- Protects and hides the long edge of a plywood deck on a mobile robot, where people lift boxes on and off.
- Datum: the deck's top edge at its front corner.
- Deck: 12 mm thick, edge 312 mm long. Pilot holes for 2.9 mm tapping screws lie 9 mm in from the edge, at 19.5, 129.5 and 239.5 mm from the front.
- Below the deck, a painted cover stands about 15 mm further in; the gap over it should not show from the side.
- Lengthwise there is room from 65 mm ahead of the deck to 15 mm behind it.
- Load: knocks by hand only.
- 50 a year, left and right alike. Cream colour.

An L section does both jobs: one leg lies on the deck and takes the screws, the other hangs over the raw plywood edge. Extruded 6063 angle, 15 × 25 × 2 mm, comes in that shape. It only has to be sawn, drilled, rounded at its ends and powder coated, so no bending is needed.

The 15 mm leg reaches 13 mm in from the edge, enough for a screw line at 9 mm. The hanging leg ends 23 mm below the deck's top, 11 mm under the plywood, and so hides the gap above the cover.

The rail is 375 mm long and runs past the deck by 58 mm in front and 5 mm behind. Its three 3.4 mm holes lie at the middle and 110 mm to each side. Being symmetrical end to end, the same piece turned round fits the other edge.

The ends stand free of the deck, just where people reach with boxes, and left as sawn they would meet hands with square, sharp corners. So the tips of both legs are rounded to a 5 mm radius at each end, and all edges of the sawn faces are broken by 0.5 mm. The break runs on round the tips and along the free edges of both legs, where it leaves 1 mm of the 2 mm wall flat.

The part in build123d (millimetres):

```python
"""Deck rail. An angle: one leg lies on the deck, the other hangs beside it.

The origin is on the deck's top edge at the rail's middle, 129.5 mm behind the deck's front corner; x points out from the deck, z up.
"""

import math
from collections import namedtuple
from build123d import *

DECK_X = 166
RAIL_Y0 = -170
RAIL_Y1 = 205
RAIL = (15, 25, 2)
TIP_R, EDGE = 5, 0.5  # for hands: the radius of the legs' tips at each end, and the break on the edges
CLEARANCE = {2.5: 2.9, 3: 3.4, 4: 4.5, 5: 5.5, 6: 6.6, 8: 9, 10: 11}
SUNK = 0.2  # countersunk heads lie this far under the surface


def eased(points):
    """An outline whose corners (u, v, c) are chamfered by c."""
    out = []
    for before, (u, v, *c), after in zip(points[-1:] + points[:-1], points, points[1:] + points[:1]):
        for other in (before, after) if c else ():
            share = c[0] / math.dist((u, v), other[:2])
            out.append((u + (other[0] - u) * share, v + (other[1] - v) * share))
        out += [] if c else [(u, v)]
    return out


def section(points):
    """Half the section of a turned piece, from its corners (radius, z)."""
    with BuildSketch(Plane.XZ) as half:
        Polygon(*eased(points), align=None)
    return half.sketch


Holes = namedtuple("Holes", "places d depth thread thread_depth sink recess reamed", defaults=(0, 0, 0, None, False))


def clear(places, size, deep, sunk=False, recess=None):
    return Holes(places, CLEARANCE[size], deep, sink=2.24 * size + 2 * SUNK if sunk else 0, recess=recess)


def hole_shape(holes):
    r = holes.d / 2
    steps = [(holes.thread / 2, -holes.thread_depth), (r, -holes.thread_depth)] if holes.thread else []
    if holes.sink:
        steps = [(holes.sink / 2 + 1, 1), (r, r - holes.sink / 2)]  # it also marks a shoulder that stands close by
    if holes.recess:
        steps = [(holes.recess[0] / 2, -holes.recess[1]), (r, -holes.recess[1])]
    with BuildPart() as shape:
        mouth = [(0, 1)] if holes.sink else [(0, 0.3), (steps[0][0] if steps else r, 0.3)]
        revolve(section([*mouth, *steps, (r, -holes.depth), (0, -holes.depth)]), Axis.Z)
    return shape.part


def drill(*sets):
    """Cuts these holes in the piece that is being built."""
    for holes in sets:
        shape = hole_shape(holes)
        with Locations(*holes.places):
            add(shape, mode=Mode.SUBTRACT)


RAIL_SCREW_X = DECK_X - 9
RAIL_HOLES = clear([Pos(RAIL_SCREW_X - DECK_X, y, RAIL[2]) for y in (-110, 0, 110)], 3, RAIL[2])

wide, high, wall = RAIL
with BuildPart() as rail:
    with BuildSketch(Plane.XZ):
        Polygon((wall, wall), (wall - wide, wall), (wall - wide, 0), (0, 0), (0, wall - high), (wall, wall - high), align=None)
    extrude(amount=(RAIL_Y1 - RAIL_Y0) / 2, both=True)
    fillet(rail.edges().filter_by(lambda edge: edge.length < wall + 0.01), TIP_R)  # only the tips' edges are as short as the wall
    sawn = rail.faces().filter_by(Axis.Y).edges().filter_by(lambda edge: edge.length > wall + 0.01)
    chamfer(sawn, EDGE)  # it runs on round the tips and along the legs' free edges
    drill(RAIL_HOLES)

result = rail.part
```
